A cast box on the side of a robot's turret is left open by its core, and a cover must close it against dust and knocks; the yearly need is 300. Measured forward from the waist axis and up from the floor, the box's milled face has corners at (-104, 220), (88, 220), (158, 261), (158, 319), (99, 349), (-23, 349), (-48, 323) and (-104, 323), a rim about 14 mm wide, and M4 threads at (20, 342), (90, 342), (151, 307), (63, 227), (-67, 227) and (-97, 316). Nothing runs inside the box, and the cover carries no load.

With nothing to carry and nothing inside, the lid only has to stay flat and survive a knock. Mild steel sheet, 2 mm thick, does that at the lowest cost and takes the same paint as the casting round it.

It is cut by laser, as an eight-sided outline with six holes needs no press tool at this number. The edge follows the box's outline, with 4 mm corner radii, so nothing overhangs to catch a sleeve or a cable.

The 4.5 mm holes lie 7 mm from the edge, in the middle of the rim. They are at most 130 mm apart, which holds the flat sheet down on the milled face. The lid has no folds, so it stacks flat on the way to painting, where each one hangs from a hook through a screw hole.

The part in FreeCAD (millimetres):

```python
"""Side lid."""

import FreeCAD as App
import Part
from FreeCAD import Vector

SIDE_BOX = [(-104, 220), (88, 220), (158, 261), (158, 319), (99, 349), (-23, 349), (-48, 323), (-104, 323)]
LID = 2
LID_SCREWS = [(20, 342), (90, 342), (151, 307), (63, 227), (-67, 227), (-97, 316)]
METRIC = {3: (0.5, 3.4, 5.5, 2.5), 4: (0.7, 4.5, 7, 3), 5: (0.8, 5.5, 8.5, 4), 6: (1, 6.6, 10, 5), 8: (1.25, 9, 13, 6), 10: (1.5, 11, 16, 8), 12: (1.75, 13.5, 18, 10)}


def rounded(points, thickness, radius=5.0):
    """A plate on a polygon, with its upright corners rounded."""
    corners = [Vector(x, y, 0) for x, y in points]
    solid = Part.Face(Part.makePolygon(corners + corners[:1])).extrude(Vector(0, 0, thickness))
    upright = [e for e in solid.Edges if abs(e.CenterOfMass.z - thickness / 2) < 0.01]
    return solid.makeFillet(radius, upright)


def plate(thickness, points, radius, holes):
    piece = rounded(points, thickness, radius)
    for diameter, places in holes:
        piece = piece.cut([Part.makeCylinder(diameter / 2, thickness + 2, Vector(x, y, -1)) for x, y in places])
    return piece


result = plate(LID, SIDE_BOX, 4, [(METRIC[4][1], LID_SCREWS)])
Part.show(result)
```
